The folding stay that holds a kennel's roof open is anchored on a 12 mm side board, too thin for its screws. A piece is needed between board and stay bracket. Datum: the stay's pivot axis and the board's inner face; directions along and square to the roof's slope, in mm.

- The roof's underside passes 24 above the pivot.
- The board is drilled for two 3 x 30 screws driven from inside: one on the pivot axis, one 43 ahead and 9 higher.
- The bracket, 64 x 14, has two 3.5 x 16 pan-head screws, 26 ahead and behind, through 2 of steel. Its middle is bridged, 6 clear of its seat.
- The stay's arm runs 8.2 above the bracket's seat, and a rivet head at its far end stands 1.7 out from it toward the wall. This head sweeps past a 22 thick batten on the same board and must clear it by at least 4.
- Pull on the pivot: up to 190 N.
- Damp outdoor air.
- 20,000 a year, half for each of two mirrored walls.

Clearance sets the least thickness: 22 + 4 + 1.7 - 8.2 = 19.5. At 20, the rivet head passes the batten by 4.5. The bracket's screws get 14 of wood, and the 30 mm screws still reach 10 into the board.

The block is planed pine, 33 high and 120 long, grain lengthwise, with its top on the roof's plane. It runs 67 ahead of the pivot and 53 behind. That leaves 24 of wood beyond the front board screw and 27 beyond the rear bracket screw, against splitting. It is also glued, and 190 N over 120 x 33 is only 0.05 MPa in shear.

The two walls are mirrored, but one block serves both. Every hole runs right through, and the board-screw holes are countersunk on both faces. The screw on the pivot axis sits flush under the bracket's bridge. Bracket pilots are 2.4. After crosscutting, all holes are drilled in a jig.

The part in CadQuery (millimetres):

```python
"""Stay block.

The origin is the middle of the front top edge, with y to the rear along the slope and z up, square to it.
The pivot's axis lies at y = 67, z = -24, and the board's inner face at x = 10 (right wall) or -10 (left).
"""

import cadquery as cq

LEFT = -1
RIGHT = 1
SIDES = (LEFT, RIGHT)
ARRIS = 1.5
PILOT, CLEARANCE = {3: 2, 3.5: 2.4}, {3: 3.2, 3.5: 3.8}  # drills for wood screws
BLOCK_T = 20
BLOCK_H = 33
BLOCK_L = 120
PIVOT_ALONG, PIVOT_DOWN = 67, 24  # from the block's front top edge
GABLE_SCREWS = [(24, -15), (PIVOT_ALONG, -PIVOT_DOWN)]  # the second lies under the bracket
WALL_SCREWS = (-26, 26)


def side_plane(side):
    return cq.Plane(origin=(side * BLOCK_T / 2, 0, 0), xDir=(0, 1, 0), normal=(side, 0, 0))


block = (
    cq.Workplane("XY", origin=(0, 0, -BLOCK_H))
    .box(BLOCK_T, BLOCK_L, BLOCK_H, centered=(True, False, False))
    .edges("|Y")
    .fillet(ARRIS)
)

block = (
    block.copyWorkplane(cq.Workplane(side_plane(RIGHT)))
    .pushPoints([(PIVOT_ALONG + y, -PIVOT_DOWN) for y in WALL_SCREWS])
    .hole(PILOT[3.5], BLOCK_T)
)

for s in SIDES:
    block = (
        block.copyWorkplane(cq.Workplane(side_plane(s)))
        .pushPoints([(y, s * z) for y, z in GABLE_SCREWS])
        .cskHole(CLEARANCE[3], 2 * 3, 90, BLOCK_T / 2)
    )

result = block
```
